The operator of a lifting aid holds a vertical grip above the hook. It needs an end piece at the bottom that stops the hand from slipping off and keeps the rubber sleeve from creeping down.

Heights are from the lower end of the grip's aluminium core. The core has an M30x1.5 outside thread up to 13 mm, then a 27.5 mm relief up to 16 mm, where the core steps out to 32 mm and the rubber starts, 41 mm in outside diameter. The whole grip slides 3 mm up and down. Below it a fixed coupling, 53 mm across, has its top face at -5 mm, and fingers must be kept away from that gap.

Allow for 200 N from a hand that leans on it. Gloves, oil and sweat are normal. Make it light, as springs carry the grip. 200 a year.

Fingers and weight decide this part. A disc 72 mm across stands out 15.5 mm beyond the rubber, enough to stop a gloved hand. It also overhangs the 53 mm coupling by 9.5 mm all round, so fingers on the grip don't reach the moving gap.

The disc is 7 mm thick, with 1.5 mm chamfers where the hand touches it. Above it a cone narrows from 52 to 41 mm and meets the rubber flush, so the edge of the hand rests on a slope and the rubber's end is backed all round. In all it is 16 mm long and ends level with the core, which leaves 2 mm to the coupling at the bottom of the stroke.

It is turned from 6061 and threaded M30x1.5 right through. Thirteen millimetres of engaged thread are ample for 200 N. Paint protects it from sweat.

The thread alone doesn't hold it in place: a hand that twists the grip can unscrew it, and after 1.3 turns it has come down 2 mm and meets the coupling before the grip reaches the bottom of its stroke. So it goes on with medium-strength thread lock and is tightened against the core's 32 mm shoulder. The lock needs clean, bare metal on both sides: the flange's thread is masked for painting, and the core's designer is asked to mask the core's 13 mm of thread too.

The part in FreeCAD (millimetres):

```python
"""Grip flange. The lower end of the grip's core is at z = -299, and z points up."""

import math
import FreeCAD as App
import Part
from FreeCAD import Vector

RUBBER_FOOT = -283
GRIP_FOOT = -299
GRIP_D = 41
GRIP_FLANGE_OUT = [(72, GRIP_FOOT, 1.5), (72, GRIP_FOOT + 7, 1.5), (52, GRIP_FOOT + 7), (GRIP_D, RUBBER_FOOT)]
GRIP_FLANGE_IN = [(30, GRIP_FOOT), (30, RUBBER_FOOT)]  # M30x1.5, free of paint; it goes on with medium-strength thread lock, tight against the core's shoulder


def turned_corners(outside, inside):
    """Half section (radius, z) from two lists of (diameter, z); a third number chamfers that corner."""
    ring = [(p[0] / 2, p[1], p[2] if len(p) > 2 else 0) for p in outside + inside[::-1]]
    corners = []
    for k, (r, z, cut) in enumerate(ring):
        if not cut:
            corners.append((r, z))
            continue
        for other in (ring[k - 1], ring[(k + 1) % len(ring)]):
            f = cut / math.dist((r, z), other[:2])
            corners.append((r + (other[0] - r) * f, z + (other[1] - z) * f))
    return corners


def half_section(outside, inside):
    points = [Vector(r, 0, z) for r, z in turned_corners(outside, inside)]
    return Part.Face(Part.makePolygon(points + points[:1]))


result = half_section(GRIP_FLANGE_OUT, GRIP_FLANGE_IN).revolve(Vector(0, 0, 0), Vector(0, 0, 1), 360)
Part.show(result)
```
